Design the shaft that joins a bottle capper's chuck to the driven disc of its magnetic clutch. It passes up to 3.4 Nm, clockwise from above, and 250 N of downward push.

All heights are from the chuck's flat top.

- Chuck: M12 thread right through, 12 deep; nothing may stick out below, where the cap sits.
- Clutch housing: a 26 mm hole from 6 to 10, then a magnet with a 30 mm bore up to 18, and a second one like it from 23 to 31. The housing sits on the ball bearing; its lower half, with the lower magnet, is turned on its thread to set the slip torque. A twentieth of a turn, from one pole to the next, covers the whole range.
- Clutch disc: bore 15.05, 4 thick, underside at 18.5, with an air gap of 0.5 mm to each magnet.
- Ball bearing: bore 15, from 31 to 42. Disc and bearing are to be held together as one stack.
- A stem above can come down to 53.
- A 6 mm ejector rod slides through the middle.

The chuck must come off with the clutch still assembled. Splash water gets in. Quantity: 72 a year, six to a machine.

A single turned piece of stainless 304 keeps chuck, disc and bearing on one axis. Its 24 mm middle runs from 0 to 18.5. The lower shoulder seats on the chuck, and the upper one sets the disc's height. It clears the housing's hole by 1 mm all round.

Above, a 15 mm end carries disc, spacer and bearing. Its M15 × 1 thread takes a lock nut that clamps the stack against the shoulder. The spacer sets the upper air gap: at 8.5 mm it is 0.5 mm longer than the magnet around it. The housing's thread sets the lower gap. The end stops at 49, 4 mm below the stem.

The M12 thread reaches 11.5 mm down, just short of the cap's seat. The drive tightens it. Two flats, 19 across, lie between 0 and 6, below the housing, where a thin spanner reaches them. It may be 5 mm thick at most; a common one doesn't enter the 6 mm gap.

The 6.5 mm through bore leaves the thread's 9.4 mm undercut with a wall of only 1.45 mm. That is the weakest section: 3,400 / 126 mm³ = 27 MPa, which 304 takes easily.

CAD program (FreeCAD, mm):

```python
"""Chuck shaft. The chuck's flat top, from which the brief measures, lies at z = 22."""

import FreeCAD as App
import Part
from FreeCAD import Vector

KNOCK_OUT_BORE = 6.5
SHAFT_FLATS = (19, 22, 28)


def turned(points):
    """A body of revolution about z from the (radius, z) corners of its section."""
    section = [Vector(r, 0, z) for r, z in points]
    face = Part.Face(Part.makePolygon(section + section[:1]))
    return face.revolve(Vector(0, 0, 0), Vector(0, 0, 1), 360)


def flats(across, low, high):
    """Two spanner flats, toward +x and -x."""
    return [
        Part.makeBox(across / 2, 2 * across, high - low, Vector(x, -across, low))
        for x in (-across, across / 2)
    ]


bore = KNOCK_OUT_BORE / 2
edge = 0.5

# M12 below, M15 x 1 above
shaft = turned([
    (bore + edge, 10.5),
    (6 - edge, 10.5), (6, 10.5 + edge),
    (6, 19 - edge), (6 - edge, 19),
    (4.7, 19),
    (4.7, 22),
    (12 - edge, 22), (12, 22 + edge),
    (12, 40.5 - edge), (12 - edge, 40.5),
    (7.5, 40.5),
    (7.5, 71 - edge), (7.5 - edge, 71),
    (bore + edge, 71), (bore, 71 - edge),
    (bore, 10.5 + edge),
])

result = shaft.cut(flats(*SHAFT_FLATS)).removeSplitter()
Part.show(result)
```
